- Turns on a robot arm's base and carries its shoulder servo. 300 a year.
- Datum: centre of the underside, z up.
- Below: a 25 mm round servo horn on the axis, with an M3 centre screw and 2.2 tapping screws at radius 10.5. Pads 0.5 thick slide on a rim of 99.2 to 104 diameter.
- Shoulder servo: axis parallel to x at y = −4, z = 39, horn's face at x = 0.5, case toward −x. Case 40.7 x 19.9, flange 54 long, holes 49 x 10, all centred 10.15 from the shaft. The flange's front face is 15.5 behind the horn's face. The case may point any way round the shaft.
- Upper arm: beyond x = 0.5, 35 wide, swings from level to level. A peg on it sweeps a radius of 32.
- A rubber band runs in the plane x = 6.5 from that peg to a point low at the back (+y).
- Five flat leads, 3.6 x 1.2, pass down at radius 40.
- Load: 1.15 N m at the shoulder. Indoors, to 35 °C.

Two jobs meet here: a flat disc that slides, and an upright wall that holds a servo. I print both as one piece in PLA, disc down.

- The disc is 103 mm across and 3 thick, so the pads sit over the rim.
- The servo's case points down and back at 45 degrees. Pointing straight down, its flange pocket would cut into the disc. Lying level, its window would have a flat roof to support. At 45 degrees it clears the disc and prints without support.
- The flange bears on a 12 mm wall with pilots 8 deep. Four screws, 25 mm from their centre, share 1.15 N m at 11.5 N each.
- A plinth from y = −22.5 to 33 spreads the wall's foot.
- The band loops round a 5 mm bar in a post 17 high. The level arm's lower edge is at 39 − 17.5 = 21.5, so it passes over.
- A 16 x 8 slot with broken edges passes the leads.

The model, in FreeCAD:

```python
"""Turntable."""

import math

import FreeCAD as App
import Part
from FreeCAD import Vector

FIT = 0.25
EDGE = 0.5
SMALL_HOLE = 2.5
SMALL_PILOT = 1.7


class BIG:  # standard servo: holes on 49 x 10, 25-tooth spline, M3 centre screw
    length, width, mid, span = 40.7, 19.9, 10.15, 54
    holes, pilot, bite = (49, 10), 2.3, 8
    over, screw = -15.5, 3


HORN_D = 25
HORN_OUTER = 10.5
HORN_ROOM = (HORN_D / 2 + 1, 6)  # radius and depth that a round horn and its screws sweep
RIB_RELIEF = (2.5, 2)  # room for a flange's rib
DISC_D, DISC_T, DISC_HOLE, DISC_HOLE_AT = 103, 3, 3, (4, 40)
HOUSING_R, HOUSING_X, HOUSING_T, HOUSING_FLAT = 28.5, -3, 19.5, 26
PLINTH_FRONT, PLINTH_BACK, PLINTH_H = -22.5, 33, 21
BACK_SLOPE = 19  # the housing's back runs down to the plinth
SHOULDER_AT, SERVO_SLANT = Vector(0.5, -4, 39), 45
POST_W, POST_H, POST_T, WINDOW_X, WINDOW_W = 15, 17, 5.5, 4.25, 8.5
PEG_D = 5
LEAD_SLOT, LEAD_SLOT_R, LEAD_SLOT_ANGLE = (16, 8), 40, 145  # at 145 degrees from +x, it stays clear of the servo below through 90 degrees of turn each way
ANCHOR = Vector(WINDOW_X, PLINTH_BACK - POST_T / 2, POST_H - PEG_D / 2 - 1)
SLOT = Vector(
    LEAD_SLOT_R * math.cos(math.radians(LEAD_SLOT_ANGLE)),
    LEAD_SLOT_R * math.sin(math.radians(LEAD_SLOT_ANGLE)),
    0,
)
X = Vector(1, 0, 0)
Z = Vector(0, 0, 1)
SHOULDER_SEAT = App.Placement(SHOULDER_AT, App.Rotation(X, SERVO_SLANT - 90))


def along_x(edge):
    """Whether an edge runs along x."""
    return abs(edge.Vertexes[0].X - edge.Vertexes[-1].X) > 1e-6


def block(x, depth, length, width, y):
    """Box from x on, centred on y and on z = 0."""
    return Part.makeBox(depth, length, width, Vector(x, y - length / 2, -width / 2))


def servo_room(servo, depth):
    """Pocket for the flange, window for the case and pilots for the screws."""
    width = servo.width + 2 * FIT
    flange = block(servo.over - 25, 25, servo.span + 1.5 + 2 * FIT, width, servo.mid)
    flange = flange.makeFillet(2.5, [e for e in flange.Edges if along_x(e)])
    case = block(servo.over, depth, servo.length + 2 * FIT, width, servo.mid)
    case = case.makeFillet(1, [e for e in case.Edges if along_x(e)])
    pitch_y, pitch_z = servo.holes
    pilots = [
        Part.makeCylinder(
            servo.pilot / 2,
            servo.bite,
            Vector(servo.over, servo.mid + i * pitch_y / 2, j * pitch_z / 2),
            X,
        )
        for i in (-1, 1)
        for j in (-1, 1)
    ]
    rib = block(servo.over, RIB_RELIEF[1], servo.span, RIB_RELIEF[0], servo.mid)
    room = flange.multiFuse([case, rib] + pilots).removeSplitter()
    room.Placement = SHOULDER_SEAT
    return room


_, axis_y, axis_z = SHOULDER_AT
table = Part.makeCylinder(DISC_D / 2, DISC_T)
table = table.makeChamfer(EDGE, [e for e in table.Edges if e.CenterOfMass.z > DISC_T - 0.01])

# Shoulder housing on its plinth
back = (
    axis_y + HOUSING_R * math.cos(math.radians(BACK_SLOPE)),
    axis_z + HOUSING_R * math.sin(math.radians(BACK_SLOPE)),
)
outline = [
    (PLINTH_FRONT, 1), (PLINTH_BACK, 1), (PLINTH_BACK, PLINTH_H), back, (PLINTH_FRONT, PLINTH_H),
    (PLINTH_FRONT, 1),
]
plinth = Part.Face(Part.makePolygon([Vector(HOUSING_X, y, z) for y, z in outline]))
plinth = plinth.extrude(Vector(-HOUSING_T, 0, 0))
housing = (
    Part.makeCylinder(HOUSING_R, HOUSING_T, Vector(HOUSING_X, axis_y, axis_z), -X)
    .fuse(plinth)
    .removeSplitter()
    .common(Part.makeBox(DISC_D, DISC_D, axis_z + HOUSING_FLAT, Vector(-DISC_D / 2, -DISC_D / 2, 0)))
    .removeSplitter()
)
housing = housing.makeChamfer(
    EDGE, [e for e in housing.Edges if not along_x(e) and e.CenterOfMass.z > PLINTH_H]
)
horn_radius, horn_depth = HORN_ROOM
table = (
    table.fuse(housing)
    .cut(servo_room(BIG, HOUSING_T))
    .cut(Part.makeCylinder(horn_radius, horn_depth, SHOULDER_AT, -X))
)

# Band post: a window under a round bar
window = Part.makeBox(
    WINDOW_W, POST_T, POST_H, Vector(WINDOW_X - WINDOW_W / 2, PLINTH_BACK - POST_T, DISC_T)
)
post = Part.makeBox(POST_W, POST_T, POST_H, Vector(HOUSING_X, PLINTH_BACK - POST_T, 0))
corner = [
    e
    for e in post.Edges
    if e.CenterOfMass.x > HOUSING_X + POST_W - 0.01 and e.CenterOfMass.z > POST_H - 0.01
]
post = post.makeFillet(2, corner).cut(window)
peg = Part.makeCylinder(PEG_D / 2, WINDOW_W + 1, ANCHOR - X * ((WINDOW_W + 1) / 2), X)
table = table.fuse(post).fuse(peg).removeSplitter()

# Horn screws, the disc's two holes and the slot for the leads
r = LEAD_SLOT[1] / 2
half = LEAD_SLOT[0] / 2 - r
slot = Part.Wire([
    Part.LineSegment(Vector(-half, -r, 0), Vector(half, -r, 0)).toShape(),
    Part.Arc(Vector(half, -r, 0), Vector(half + r, 0, 0), Vector(half, r, 0)).toShape(),
    Part.LineSegment(Vector(half, r, 0), Vector(-half, r, 0)).toShape(),
    Part.Arc(Vector(-half, r, 0), Vector(-half - r, 0, 0), Vector(-half, -r, 0)).toShape(),
])
slot = Part.Face(slot).extrude(Vector(0, 0, DISC_T))
slot.Placement = App.Placement(SLOT, App.Rotation(Z, LEAD_SLOT_ANGLE + 90))
holes = [
    Part.makeCylinder(BIG.screw / 2 + 0.2, DISC_T),
    Part.makeCylinder(SMALL_HOLE / 2, DISC_T, Vector(0, HORN_OUTER, 0)),
    Part.makeCylinder(DISC_HOLE / 2, DISC_T, Vector(DISC_HOLE_AT[0], DISC_HOLE_AT[1], 0)),
    Part.makeCylinder(DISC_HOLE / 2, DISC_T, Vector(-DISC_HOLE_AT[0], -DISC_HOLE_AT[1], 0)),
    slot,
]
for hole in holes:
    table = table.cut(hole)
table = table.removeSplitter()
slot_edges = [
    e
    for e in table.Edges
    if abs(e.Vertexes[0].Z - e.Vertexes[-1].Z) < 1e-6
    and (e.CenterOfMass - SLOT).Length < LEAD_SLOT[0] / 2 + 1
]
table = table.makeChamfer(2 * EDGE, slot_edges)
table = table.cut(
    Part.makeCylinder(SMALL_PILOT / 2, 6, Vector(-HORN_OUTER, 0, 0))
)  # second horn screw, from below

result = table.removeSplitter()
Part.show(result)
```
